Every hinge pin of a lifting arm needs something at each end that stops it from turning and from working out sideways.

Requirements, measured from the pin's centre:
- Pins come in two diameters, 30 and 25 mm, with 1 mm chamfers. Both end in a 22 mm spigot with a flat 9 mm from the centre, standing 6 mm out of the cheek plate.
- The cheek has one M8 tapped hole, 40 mm away on the side of the flat.
- One part for both pin sizes.
- Bush friction tries to turn the pin with up to 30 N·m at each end.
- Must come off with a single screw for service, in a workshop with coolant mist.
- Quantity: 720 a year.

A flat plate with a D-shaped hole does both jobs. The hole follows the spigot with 0.2 mm of play, so its flat holds the pin against turning. The metal behind that flat laps the pin's shoulder by over 2 mm on either pin size, which keeps the pin in.

The screw, 40 mm away, sees 30 / 0.04 = 750 N, which is little for an M8. Its hole is 9 mm, to take up the position of the tapped hole.

The outline is a pear: 45 mm round the pin, 26 round the screw, joined by tangents. At 5 mm thick, the plate leaves the spigot 1 mm proud.

Strength isn't critical, so laser-cut S235 will do. The parts are tumbled to take off the burrs and zinc-plated against the mist.

The part in FreeCAD (millimetres):

```python
"""Pin keeper."""

import math
import FreeCAD as App
import Part
from FreeCAD import Vector

WELD_PLAY = 0.2
SPIGOT_D = 22
SPIGOT_FLAT = 9
KEEPER_T, KEEPER_D, KEEPER_TIP, KEEPER_SCREW = 5, 45, 26, 40


def pear(big, small, apart):
    """Two circles, the second along x, and the tangents between them."""
    lean = math.asin((big - small) / 2 / apart)
    side = [
        Vector(big / 2 * math.sin(lean), big / 2 * math.cos(lean), 0),
        Vector(apart + small / 2 * math.sin(lean), small / 2 * math.cos(lean), 0),
    ]
    other = [Vector(p.x, -p.y, 0) for p in side]
    return Part.Face(Part.Wire([
        Part.LineSegment(side[0], side[1]).toShape(),
        Part.Arc(side[1], Vector(apart + small / 2, 0, 0), other[1]).toShape(),
        Part.LineSegment(other[1], other[0]).toShape(),
        Part.Arc(other[0], Vector(-big / 2, 0, 0), side[0]).toShape(),
    ]))


eye = Part.makeCylinder(SPIGOT_D / 2 + WELD_PLAY, KEEPER_T)
eye = eye.cut(Part.makeBox(SPIGOT_D, SPIGOT_D, KEEPER_T, Vector(SPIGOT_FLAT + WELD_PLAY, -SPIGOT_D / 2, 0)))

keeper = pear(KEEPER_D, KEEPER_TIP, KEEPER_SCREW).extrude(Vector(0, 0, KEEPER_T))
keeper = keeper.cut(Part.makeCylinder(9 / 2, KEEPER_T, Vector(KEEPER_SCREW, 0, 0)))
keeper = keeper.cut(eye)

result = keeper
Part.show(result)
```
